This jaw carries a gripper's finger along 40 mm of travel in a greased, hard-anodised T-slot: neck 16.475 mm, wide part 29.5 mm, 15.475 mm high under the lips, whose edges at the neck are chamfered 0.6 mm, body top 23 mm above the floor, arched end face 79 mm from the jaw's inner end at mid-slot and 77 mm at the slot's outer side. From the lower middle of that inner end, a pinion (module 1, 24 teeth, 20°, 12 mm wide, 1.5 to 14 mm up) has its axis 25 mm to the left, looking along the jaw from that end, and passes from 12.5 to 52.5 mm along; fingers use M6 at 37.5, 52.5 and 67.5 mm with 9 mm sleeves; a drive plate on the end brings M6 screws 6.5 and 18 mm up, entering 19 mm, and 3 mm dowels 10 mm apart, 12.2 mm up, entering 5 mm. Loads are 2500 N upward, 125 N m about the travel and 1005 N on the teeth, in metal dust with under 0.05 mm play, for 1600 jaws a year.

The tilt decides the section. A foot 28 mm wide gives it about 21 mm of lever, so one lip carries 6 kN. The jaw is 77 mm long, which just stays inside the body.

The teeth are cut into the foot's flank. I set that band back 1 mm at sole and shoulder, so only unbroken lands slide. The narrow one is 2.8 mm wide: 6 kN over 2.8 × 77 mm is 28 MPa. That and the dust call for a hard surface, so the jaw is milled from 16MnCr5 with grinding stock, the rack is cut, and it is case-hardened and ground. The neck's width and the foot's height are 0.035 mm smaller than the slot's.

The top stands 24 mm above the sole, so fingers clear the body. The end threads begin 9 mm deep, which gives the drive plate's screws length to stretch and still leaves 10 mm engaged. The upper hole keeps 2.7 mm of wall and the lower 3.2 mm.

The model, in FreeCAD:

```python
"""Jaw. Origin: the middle of the lower edge of the end that the driver is screwed to. The rack faces +Y."""

from math import pi, radians, tan
import FreeCAD as App
import Part
from FreeCAD import Vector

GUIDE_PLAY = 0.06  # 0.035 in the anodised slot; jaws are paired with slots to keep it under 0.05
LEAD_IN, EDGE_BREAK = 0.3, 0.2
PITCH = {4: 0.7, 5: 0.8, 6: 1, 8: 1.25, 10: 1.5, 28: 1}
TAP_DRILL = {4: 3.3, 5: 4.2, 6: 5, 8: 6.8, 10: 8.5, 28: 27}
POINT = 0.3  # a 118 degree drill's point, in diameters
LANE_Y = 25
NECK_W = 16.5
SLOT_FLOOR = 56
SLOT_H = 15.5
JAW_X, JAW_L, JAW_TOP, JAW_EDGE = -12.5, 77, 80, 0.4
JAW_Z = SLOT_FLOOR + GUIDE_PLAY / 2
JAW_H, JAW_NECK, FOOT_H = JAW_TOP - JAW_Z, NECK_W - GUIDE_PLAY, SLOT_H - GUIDE_PLAY
NECK_ROOT = 0.5  # radius between neck and shoulder, which the lips' chamfers clear
FINGER_X, FINGER_PITCH = 40, 15  # three M6 threads under seats for 9 h7 centring sleeves
FINGER_HOLES = [FINGER_X - JAW_X + k * FINGER_PITCH for k in (-1, 0, 1)]
SLEEVE_D = 9
SLEEVE_SEAT = 2.1
SCREW_M = 6
CLEAR_D = 6.6
THREAD_DEPTH, DRILL_DEPTH = 14, 16.5
THREAD_SETBACK = 9  # the end threads begin this deep, so that each screw stretches over 15 mm: 6 in the drive plate and 9 here
UPPER_SCREW_Z = 74
LOWER_SCREW_Z = 62.5  # leaves 3.2 of wall over the jaw's sole and, in the drive plate, a web of 1.1 between the counterbores for the screws' heads
DOWEL_D = 3
DOWEL_PITCH = 10
DOWEL_DEPTH = 6
DOWEL_PLAY = 0.02
DOWEL_Z, DOWELS_Y = (UPPER_SCREW_Z + LOWER_SCREW_Z) / 2, (-DOWEL_PITCH / 2, DOWEL_PITCH / 2)
MODULE = 1
TEETH = 24
PRESSURE_ANGLE = 20
PITCH_R, TOOTH_PITCH = MODULE * TEETH / 2, pi * MODULE
ROOT_R = PITCH_R - 1.25 * MODULE
FOOT_W = 2 * (LANE_Y - PITCH_R + MODULE)
RACK_GAPS = [k * TOOTH_PITCH - JAW_X for k in range(-2, 16)]
RACK_SETBACK, RACK_BAND_Y = 1, LANE_Y - PITCH_R - 1.35 * MODULE  # the toothed band stands clear of the slot's floor and lip


def polygon_face(points):
    return Part.Face(Part.makePolygon(points + points[:1]))


def revolved(*points, on):
    """A solid of (radius, height) points, revolved about the normal of a plane."""
    section = polygon_face([Vector(r, 0, h) for r, h in points])
    solid = section.revolve(Vector(0, 0, 0), Vector(0, 0, 1), 360)
    solid.Placement = on
    return solid


def below(face, depth):
    return face * App.Placement(Vector(0, 0, -depth), App.Rotation())


def tapped(face, m, thread, depth):
    """A tapped hole below a face."""
    core = TAP_DRILL[m]
    return revolved((0, 1), (m / 2, 1), (m / 2, -thread), (core / 2, -thread), (core / 2, -depth),
                    (0, -depth - POINT * core), on=face)


def seat(face, d, depth, lead=LEAD_IN):
    """A flat-bottomed seat below a face, with its lead-in."""
    return revolved((0, 0), (d / 2 + lead, 0), (d / 2, -lead), (d / 2, -depth), (0, -depth), on=face)


flank = tan(radians(PRESSURE_ANGLE))
half_gap = TOOTH_PITCH / 4

profile = [(-FOOT_W / 2, 0), (FOOT_W / 2, 0), (FOOT_W / 2, FOOT_H), (JAW_NECK / 2, FOOT_H),
           (JAW_NECK / 2, JAW_H), (-JAW_NECK / 2, JAW_H), (-JAW_NECK / 2, FOOT_H), (-FOOT_W / 2, FOOT_H)]
jaw = polygon_face([Vector(0, y, z) for y, z in profile]).extrude(Vector(JAW_L, 0, 0))
levels = [e for e in jaw.Edges if min(abs(e.CenterOfMass.z), abs(e.CenterOfMass.z - JAW_H)) < 1e-3]
jaw = jaw.makeChamfer(JAW_EDGE, levels)
shoulders = [e for e in jaw.Edges
             if abs(e.CenterOfMass.z - FOOT_H) < 1e-3 and abs(abs(e.CenterOfMass.y) - JAW_NECK / 2) < 1e-3]
jaw = jaw.makeFillet(NECK_ROOT, shoulders)

# Rack, set back from sole and shoulder, so that only unbroken lands slide
for z in (0, FOOT_H):
    jaw = jaw.cut(Part.makeBox(JAW_L, FOOT_W, 2 * RACK_SETBACK, Vector(0, RACK_BAND_Y, z - RACK_SETBACK)))
depth = PITCH_R - ROOT_R
gap = polygon_face([Vector(depth * flank - half_gap, -depth, 0), Vector(half_gap - depth * flank, -depth, 0),
                    Vector(half_gap + depth * flank, depth, 0), Vector(-half_gap - depth * flank, depth, 0)])
gap = gap.extrude(Vector(0, 0, JAW_H))
jaw = jaw.cut([gap.translated(Vector(x, LANE_Y - PITCH_R, 0)) for x in RACK_GAPS])

# Finger face
for x in FINGER_HOLES:
    face = App.Placement(Vector(x, 0, JAW_H), App.Rotation())
    jaw = jaw.cut(tapped(face, SCREW_M, THREAD_DEPTH, DRILL_DEPTH))
    jaw = jaw.cut(seat(face, SLEEVE_D, SLEEVE_SEAT))
    jaw = jaw.cut(seat(below(face, SLEEVE_SEAT), SCREW_M, PITCH[SCREW_M], EDGE_BREAK))

# Threads and dowel holes for the driver
outward = App.Rotation(Vector(0, 0, 1), Vector(-1, 0, 0))
for z in (UPPER_SCREW_Z, LOWER_SCREW_Z):
    face = App.Placement(Vector(0, 0, z - JAW_Z), outward)
    jaw = jaw.cut(seat(face, CLEAR_D, THREAD_SETBACK))
    jaw = jaw.cut(tapped(below(face, THREAD_SETBACK), SCREW_M, THREAD_DEPTH, DRILL_DEPTH))
for y in DOWELS_Y:
    face = App.Placement(Vector(0, y, DOWEL_Z - JAW_Z), outward)
    jaw = jaw.cut(seat(face, DOWEL_D + DOWEL_PLAY, DOWEL_DEPTH))

result = jaw.removeSplitter()
Part.show(result)
```
